The outer sleeve of a drill chuck: the user spins it by hand to move the jaws, and it holds a split ring nut together. Distances run rearward from the nut's shoulder.
- Nut: two halves, seat 40.065 mm in diameter from 0 to 5.95 mm, shoulder 42 mm in diameter. The jaws push the halves apart with about 1.1 kN.
- Body, inside: flanges of 39.9 mm at 6 to 11.5 mm and 34.9 mm at 25.2 to 29.5 mm; the sleeve turns on both.
- Jaw tails: between the flanges they swing out to 19.85 mm radius as far back as 23.7 mm, and to 17.5 mm radius as far back as 24.4 mm.
- Hand torque 4 N m, with greasy fingers.
- At most 50 mm across; keep it light.
- Swarf and dust around it.
- Yearly number: 200,000.

A thin ring that must hoop a split nut needs a steel with some yield in hand, so I turn it from S355 tube and blacken it.

The 40 mm bore clears the jaw tails by 0.15 mm and gives 0.065 mm of interference on the nut. That is at most 210,000 × 0.065/40 = 340 MPa, and about 250 MPa once the nut gives. With a 1.1 mm wall, the fit clamps the halves with some 2.7 kN and carries about 20 N m at friction 0.12, against 4 from the hand. The bore is ground to hold that fit, and its front edge has a lead-in.

At the rear, a lip 4.5 mm long narrows to 35 mm, runs on the small flange and keeps most swarf out. It is thick enough for a 3 mm outer radius.

Two diamond-knurled bands of 42.7 mm give grip. They are rolled before boring, while the wall is still thick.

CAD program (FreeCAD, mm):

```python
"""Sleeve. z = 0 is its front edge, at the nut's shoulder; rearward is -z."""

import math

import FreeCAD as App
import Part
from FreeCAD import Vector

EDGE = 0.5
SLEEVE_D, SLEEVE_L, SLEEVE_ROUND = 42.2, 29.5, 3
RIM_AT, RIM_L = 2, 5.5  # the rim swells to the bands' diameter
SLEEVE_BORE, LIP_BORE, LIP_L = 40, 35, 4.5
KNURL_AT, KNURL_W, KNURL_D = (7.2, 18.9), 5.6, 42.7  # two raised bands, from the front edge
KNURL_STARTS, KNURL_ANGLE, KNURL_DEPTH = 110, 30, 0.2  # a rolled diamond knurl; its helical grooves are drawn straight

ORIGIN, X, Z = Vector(0, 0, 0), Vector(1, 0, 0), Vector(0, 0, 1)


def knurled_band():
    triangle = Part.makePolygon([
        Vector(-KNURL_DEPTH, 0, -KNURL_W),
        Vector(KNURL_DEPTH, -2 * KNURL_DEPTH, -KNURL_W),
        Vector(KNURL_DEPTH, 2 * KNURL_DEPTH, -KNURL_W),
        Vector(-KNURL_DEPTH, 0, -KNURL_W),
    ])
    groove = Part.Face(triangle).extrude(Vector(0, 0, 2 * KNURL_W))
    base = Vector(0, 0, -KNURL_W / 2)
    band = Part.makeCylinder(KNURL_D / 2, KNURL_W, base).cut(
        Part.makeCylinder((SLEEVE_D - EDGE) / 2, KNURL_W, base)
    )
    for hand in (KNURL_ANGLE, -KNURL_ANGLE):
        tilted = groove.rotated(ORIGIN, X, hand).translated(Vector(KNURL_D / 2, 0, 0))
        grooves = [tilted.rotated(ORIGIN, Z, i * 360 / KNURL_STARTS) for i in range(KNURL_STARTS)]
        band = band.cut(grooves).removeSplitter()
    return band


band = knurled_band()

round_x, round_z = SLEEVE_D / 2 - SLEEVE_ROUND, SLEEVE_ROUND - SLEEVE_L  # centre of the rear round
round_mid = SLEEVE_ROUND * math.sqrt(0.5)
inside = Part.makePolygon([
    Vector(SLEEVE_BORE / 2, 0, -EDGE),
    Vector(SLEEVE_BORE / 2, 0, LIP_L - SLEEVE_L),
    Vector(LIP_BORE / 2, 0, LIP_L - SLEEVE_L),
    Vector(LIP_BORE / 2, 0, -SLEEVE_L),
    Vector(round_x, 0, -SLEEVE_L),
])
rear_round = Part.Arc(
    Vector(round_x, 0, -SLEEVE_L),
    Vector(round_x + round_mid, 0, round_z - round_mid),
    Vector(SLEEVE_D / 2, 0, round_z),
).toShape()
outside = Part.makePolygon([
    Vector(SLEEVE_D / 2, 0, round_z),
    Vector(SLEEVE_D / 2, 0, -RIM_L),
    Vector(KNURL_D / 2, 0, -RIM_AT),
    Vector(SLEEVE_D / 2, 0, 0),
    Vector(SLEEVE_BORE / 2 + EDGE / 2, 0, 0),
    Vector(SLEEVE_BORE / 2, 0, -EDGE),
])
profile = Part.Wire(inside.Edges + [rear_round] + outside.Edges)
sleeve = Part.Face(profile).revolve(ORIGIN, Z, 360)
for at in KNURL_AT:
    sleeve = sleeve.fuse(band.translated(Vector(0, 0, -at - KNURL_W / 2)))

result = sleeve.removeSplitter()
Part.show(result)
```
